Cell-carrier beads must be kept out of a bearing at the upper end of a blind-looking bore in a stirrer's hub. The bore is 17 mm across, with a 20 mm funnel at its lower mouth, and narrows to 15.5 mm at a shoulder 90 mm up; the bearing begins just above this. The lowest 45 mm is slotted and must stay free. The part that closes the bore is pushed up to the shoulder with a 15.9 mm rod and pushed out again from above by a 14.5 mm foot, at every wash, by hand. It has to stay put at 150 rpm in medium and through steam at 121 °C.

I let friction hold it, since a thread or clip would trap beads. Silicone bears the steam and springs back after each removal. A plain cylinder of 19 mm in the 17 mm bore is squeezed by 2 / 19 = 10.5%, which seals the whole circumference. I estimate 18 N to move it, easy with a rod in the hand but to be tested.

The height is 9.5 mm, half the diameter, so that it stays square while it is pushed along. At the shoulder it lies well above the slotted part. Having no top or bottom, it can go in either way. It is die-cut from cured sheet, so it needs no mould.

The model, in CadQuery:

```python
"""Plug."""

import cadquery as cq

PLUG_D, PLUG_H = 19, 9.5

result = cq.Workplane("XY").circle(PLUG_D / 2).extrude(PLUG_H)
```
